- This part receives the lift-out water tank of a coffee machine, connects its outlet to the pump hose, and leads spilt water away separately.
- Datum: roof top, at the middle of a 281 × 93 mm opening with 12 mm corners. The cover above presses down just inside the opening's edge, 3 mm above the roof.
- Tank: 270 × 82 mm near the top, tapering 0.55° a side. Its base stands 135.5 mm below the datum. Full, it weighs about 3 kg.
- Tank outlet: 100 mm left of the middle, a 17.6 mm tube with a soft sealing lip 19 mm across, 152 mm down.
- In the outlet is a spring-shut pin, 7.8 mm across its foot. The foot hangs 152.5 mm down and must be raised 2.5 mm when the tank is in.
- A capacitive sensor, 28 mm across, reads the water through the rear wall, 119 mm down.
- Silicone hoses: 8 mm outside to the pump, and 12 mm outside from the drain to the drip tray.
- Cold drinking water. 4,000 needed yearly.

The well has to be watertight, food-safe and thin enough for the sensor to read through. I mould it in copolyester with 2.5 mm walls and 0.55° draft, matching the tank's taper. That leaves about 2.5 mm round the tank.

A 3 mm flange lies on the roof, and the cover clamps it, so the well needs no screws. Three ribs, 3 mm high, carry the tank and let spilt water run beneath it to a separate drain spigot. The outlet socket's mouth has a rim 2 mm high, because with a mouth flush with the floor, spilt water left there could run into the pump hose when the tank is out. The rim still clears the tank's base by 1 mm.

The outlet socket narrows from 18.6 to 18.2 mm, so the 19 mm lip is squeezed by nearly 0.4 mm a side. In its middle stands a hollow post, with its top 150 mm below the roof. It lifts the pin by 2.5 mm as the tank lands, and water leaves through its bore. Socket, post and spigots all lie along the mould's pull. The spigots are plain and taper from 8 to 7.4 mm and from 11.6 to 11 mm, so they take hoses of about 6 and 9 mm bore, each with a clip.

CAD program (CadQuery, mm):

```python
"""Tank well, in the machine's coordinates: the datum lies at (0, 329, 506), with x to the right, y to the rear and z up."""

import cadquery as cq

WALL = 3
THIN = 2.5
DEEP = 0.55
CAB_TOP = 506
WELL_X, WELL_Y, WELL_FLOOR, TANK_OUTLET, WELL_DRAIN = 140, (283, 375), 365, (-100, 329), (-55, 329)
TANK_FLOOR = WELL_FLOOR + THIN + 3
VALVE_H = 15
STEM_L = 14
FOOT_R = 3.9
VALVE_LIFT = 2.5
MOUTH_H = 2  # the rim round the outlet socket's mouth


def rect(length, width, r):
    return cq.Sketch().rect(length, width).vertices().fillet(r)


def turned(*profile, place):
    """Revolves (radius, height) corners about the z axis of a place."""
    return cq.Workplane("XZ", origin=place).polyline(profile).close().revolve(360, (0, 0, 0), (0, 1, 0))


top = CAB_TOP + WALL
length, width = 2 * WELL_X, WELL_Y[1] - WELL_Y[0]
middle = (WELL_Y[0] + WELL_Y[1]) / 2

rim = cq.Workplane("XY", origin=(0, middle, CAB_TOP)).placeSketch(rect(length + 12, width + 12, 14)).extrude(WALL)
well = (
    cq.Workplane("XY", origin=(0, middle, CAB_TOP))
    .placeSketch(rect(length, width, 12))
    .extrude(WELL_FLOOR - CAB_TOP, taper=DEEP)
)
hollow = (
    cq.Workplane("XY", origin=(0, middle, top))
    .placeSketch(rect(length - 2 * THIN, width - 2 * THIN, 9.5))
    .extrude(WELL_FLOOR + THIN - top, taper=DEEP)
)
body = rim.union(well).cut(hollow)

socket = (*TANK_OUTLET, WELL_FLOOR)
body = body.union(turned((0, 0), (11.8, 0), (11.4, -15), (4, -15), (3.7, -30), (0, -30), place=socket))
mouth = THIN + MOUTH_H  # above the floor, so that spilt water stays out of the pump hose
body = body.union(turned((0, THIN), (11.8, THIN), (11.7, mouth), (0, mouth), place=socket))
floor, post = THIN - VALVE_H, THIN - STEM_L + VALVE_LIFT  # the hollow post lifts the tank's pin
body = body.cut(
    turned(
        (0, mouth), (9.3, mouth), (9.1, floor), (FOOT_R + 0.1, floor),
        (FOOT_R, post), (2.4, post), (2, -30), (0, -30),
        place=socket,
    )
)

drain = (*WELL_DRAIN, WELL_FLOOR)  # what runs over the tank's rim goes to the drip tray
body = body.union(turned((0, 0), (5.8, 0), (5.5, -30), (0, -30), place=drain))
body = body.cut(turned((0, THIN), (4, THIN), (3.65, -30), (0, -30), place=drain))

# the tank stands on ribs
ribs = (
    cq.Workplane("XY", origin=(0, middle, WELL_FLOOR + THIN))
    .pushPoints([(20 - WELL_X, 0), (0, 0), (WELL_X - 20, 0)])
    .rect(1.8, width - 24)
    .extrude(TANK_FLOOR - WELL_FLOOR - THIN)
)
result = body.union(ribs)
```
